On the back of a glove, a ribbon of five 6 mm tubes comes in side by side, 30 mm wide, and must leave spread to a pitch of 10 mm. This cover hides the spread and keeps a tug on the ribbon from reaching the fingers. It closes over a floor plate of 37.6 x 54.6 mm, 1.5 mm thick, with a 0.6 mm bead across its rear edge, and flush with the cover's lower rim; the tubes' axes run 4.5 mm above that rim. Two 2.2 mm screws, 6.5 mm long, come up through the floor 6 mm behind its centre and 23.2 mm to each side. Their heads seat at 3 mm, and the floor's bosses end at 4.5 mm. There's room for 46 x 65 x 16 mm, sleeves brush over it, and 20,000 are needed a year.

A shell that is open below suits moulding in ABS: 41 x 58 x 14 mm with 1.5 mm walls, a 2° draft and a 1.8 mm round along the top edge so that a sleeve slides over.

The two slots do the work. The rear one is 30.4 mm wide at the tubes' middle and 7.3 mm high. Over the 1.5 mm floor and its 0.6 mm bead just inside it, that leaves 5.2 mm for a 6 mm tube, so closing the cover grips the ribbon. The front one is 50 mm wide and 9 mm high, and leaves the spread tubes loose, 2 mm clear at each side. Both open downward, and their sides lean 3° where the mould's halves shut on each other, so no slides are needed.

Two posts reach down from the roof to the floor's bosses. They are 8 mm long, and the screws bite 5 mm into them. Their roots are rounded by 0.75 mm.

CAD program (build123d, mm):

```python
"""Tube cover."""

import functools
import math
from build123d import *

TUBE_D = 6
COVER_L, COVER_W, COVER_H, COVER_R, COVER_WALL = 41, 58, 14, 3, 1.5
FAN_PITCH, COVER_SCREWS, COVER_POST_H = 10, [(-6, -23.2), (-6, 23.2)], 4.5
DRAFT = 0.6
SHUT_OFF = 3  # the lean of slots and windows where a mould's halves shut on each other
BIG, SMALL = 2.9, 2.2  # tapping screws
PILOT = {BIG: 2.3, SMALL: 1.75}


def lean(height, angle=DRAFT):
    return abs(height) * math.tan(math.radians(angle))


def turned(*profile):
    """A round body about Z, from (radius, z) corners."""
    with BuildPart() as body:
        with BuildSketch(Plane.XZ):
            Polygon(*profile, align=None)
        revolve(axis=Axis.Z)
    return body.part


def peg(d, height, draft=DRAFT):
    """A round boss or core pin, d across at its tip, from z = 0 up or down."""
    return turned((0, 0), (d / 2 + lean(height, draft), 0), (d / 2, height), (0, height))


def block(length, width, height, radius=0, draft=DRAFT):
    """A rib, pad or pocket, length by width at its tip, from z = 0 up or down."""
    grow = lean(height, draft)
    with BuildPart() as body:
        for z, more in ((0, grow), (height, 0)):
            with BuildSketch(Plane.XY.offset(z)):
                if radius:
                    RectangleRounded(length + 2 * more, width + 2 * more, radius + more)
                else:
                    Rectangle(length + 2 * more, width + 2 * more)
        loft(ruled=True)
    return body.part


def roots(part, plane):
    """The edges along which ribs, cells and bosses stand on the part's face in that plane; the plane's Z points away from the part."""
    face = part.faces().filter_by(plane).filter_by(lambda f: abs(plane.to_local_coords(f.center()).Z) < 0.01).sort_by(SortBy.AREA)[-1]
    walls = [f for f in part.faces() if plane.to_local_coords(f.center()).Z > 0.01]
    standing = {edge for wall in walls for edge in wall.edges()}
    return [edge for edge in face.edges() if edge in standing]


def under_side(z):
    return Plane((0, 0, z), z_dir=(0, 0, -1))


REAR_SLOT, FRONT_SLOT = 5 * TUBE_D + 0.4, 4 * FAN_PITCH + 10


def cover_slots():
    """The rear slot grips the ribbon; the front one lets the tubes fan out. Their widths hold at the tubes' middle."""
    return [Pos(end * COVER_L / 2, 0, 0) * block(6, width - 2 * lean(TUBE_D / 2 + over, SHUT_OFF), COVER_WALL + TUBE_D + over, draft=SHUT_OFF)
            for end, width, over in ((-1, REAR_SLOT, -0.2), (1, FRONT_SLOT, 1.5))]


@functools.cache
def make_tube_cover():
    with BuildPart() as cover:
        add(block(COVER_L - 1, COVER_W - 1, COVER_H, COVER_R, draft=2))
        fillet(cover.edges().group_by(Axis.Z)[-1], 1.8)
        add(block(COVER_L - 0.9 - 2 * COVER_WALL, COVER_W - 0.9 - 2 * COVER_WALL, COVER_H - COVER_WALL, COVER_R - COVER_WALL, draft=2), mode=Mode.SUBTRACT)
        add(cover_slots(), mode=Mode.SUBTRACT)
        with Locations(*[(x, y, COVER_H - COVER_WALL) for x, y in COVER_SCREWS]):
            add(peg(2 * SMALL, COVER_POST_H + COVER_WALL - COVER_H))
        fillet(roots(cover, under_side(COVER_H - COVER_WALL)), COVER_WALL / 2)
        with Locations(*[(x, y, COVER_POST_H) for x, y in COVER_SCREWS]):
            add(peg(PILOT[SMALL] - 0.1, COVER_H - COVER_WALL - COVER_POST_H), mode=Mode.SUBTRACT)
    return cover.part


result = make_tube_cover()
```
